Each foot of a 365 g frog-like walking robot has a load-carrying sole, on which two uprights stand and under which a cushioned tread is stuck; 6,000 are needed a year, for left and right feet together. With the vertical hip axis as datum, x outwards and y to the rear, the front upright has two tabs 5.5 mm wide at x = −0.45 and 11.05, y = −14, with an M3 screw midway, and the rear one two tabs 4.5 mm wide at x = ±5.25, y = 16.5, also with an M3 screw midway, all tabs being 2.7 to 3.3 mm thick. The other foot is a mirror image 53 mm away, the robot balances on one foot with its weight 9 mm inboard of the axis, and the ankle drive can roll the foot with 0.18 N m about a fore-and-aft axis that crosses the hip axis.

Balance sets the outline. The weight comes 9 mm inboard, so the sole reaches 14 mm that way, which still leaves 25 mm between the two soles' inner edges, or 20.4 mm at the toes, when they stand square. Outwards there is room, and the edge goes to 30.5 mm, with the last toe at 33.5 mm. The whole weight on that toe asks 3.6 N x 33.5 mm = 0.12 N m of the ankle, under its 0.18 N m.

I cut it by laser from 3 mm acrylic. A flat plate without countersinks works either way up, so one piece turned over serves both feet.

The uprights' slots are 3.4 mm wide, for the thickest tabs, and 0.25 mm longer than each tab. Four round toes make the frog's foot. The webs between them have 1 mm radii and the toe necks 2 mm, because acrylic cracks from sharp inner corners.

CAD program (FreeCAD, mm):

```python
"""Upper sole."""

import FreeCAD as App
import Part
from FreeCAD import Vector

T, SHEET_TOL = 3, 0.3                   # extruded acrylic sheet, 2.7 to 3.3 by ISO 7823-2
PLAY = 0.25                             # of a tab along its slot
SLOT_T = T + SHEET_TOL + 0.1            # takes the thickest sheet
M3_HOLE = 3.2
NUT_H = 2.4
SHAFT_OFFSET = 5.3                      # front upright's screw, outwards of the hip axis
REACH = 8                               # from the front upright to the leg's front plate, middle to middle
TOE_R, TOE_FIRST, TOE_STEP = 3.3, (-13, -45.4), (14.4, 0.8)
TOES = [(TOE_FIRST[0] + k * TOE_STEP[0], TOE_FIRST[1] + k * TOE_STEP[1]) for k in range(4)]
WEBS, WEB_R, TOE_NECK = [(-5.3, -34), (8.8, -33), (22.4, -33)], 1, 2.4
SOLE_INNER, SOLE_OUTER, HEEL_OUTER, HEEL_Y, HEEL_R = -14, 30.5, 23, 29, 15
UPRIGHT_Y = 14                          # middle of the front upright, before the hip axis
FRONT_TABS, REAR_TABS = (5.75, 5.5), (5.25, 4.5)       # offset from the screw, width
BEARING_W = 4
FLANGE_T = 0.9
LEG_Y = UPRIGHT_Y + REACH               # middle of each leg plate
REAR_UPRIGHT_Y = LEG_Y - NUT_H - (BEARING_W - FLANGE_T)


def near(edges, points):
    """The edge whose middle is nearest to each point."""
    return [min(edges, key=lambda e: e.CenterOfMass.distanceToPoint(Vector(*p, 0))) for p in points]


def tab_slots(x, y, offset, width):
    """The two slots and the screw hole that take a T-slot joint."""
    length = width + PLAY
    slots = [Part.makeBox(length, SLOT_T, T, Vector(x + dx - length / 2, y - SLOT_T / 2, -T / 2))
             for dx in (-offset, offset)]
    return slots + [Part.makeCylinder(M3_HOLE / 2, T, Vector(x, y, -T / 2))]


def sole_plate():
    """A webbed foot with four round toes."""
    edge = [(SOLE_INNER, HEEL_Y), (SOLE_INNER, TOES[0][1])]
    for (x0, y0), web, (x1, y1) in zip(TOES, WEBS, TOES[1:]):
        edge += [(x0 + TOE_NECK / 2, y0), web, (x1 - TOE_NECK / 2, y1)]
    edge += [(SOLE_OUTER, TOES[-1][1]), (HEEL_OUTER, HEEL_Y)]
    outline = Part.makePolygon([Vector(x, y, -T / 2) for x, y in edge + edge[:1]])
    sole = Part.Face(outline).extrude(Vector(0, 0, T))
    sole = sole.makeFillet(HEEL_R, near(sole.Edges, [(SOLE_INNER, HEEL_Y), (HEEL_OUTER, HEEL_Y)]))
    sole = sole.makeFillet(WEB_R, near(sole.Edges, WEBS))

    toes = []
    for x, y in TOES:
        toe = Part.makeCylinder(TOE_R, T, Vector(x, y, -T / 2))
        toe.rotate(Vector(x, y, 0), Vector(0, 0, 1), 100)      # keeps the seam inside the sole
        toes.append(toe)
    sole = sole.fuse(toes).removeSplitter()

    # upright edges where the toes meet the sole
    necks = [e for e in sole.Edges
             if abs(e.CenterOfMass.z) < 0.01
             and any(abs(e.CenterOfMass.distanceToPoint(Vector(x, y, 0)) - TOE_R) < 0.01
                     and e.CenterOfMass.y > y + 0.5 for x, y in TOES)]
    return sole.makeFillet(2, necks)


slots = tab_slots(SHAFT_OFFSET, -UPRIGHT_Y, *FRONT_TABS) + tab_slots(0, REAR_UPRIGHT_Y, *REAR_TABS)

result = sole_plate().cut(slots)
Part.show(result)
```
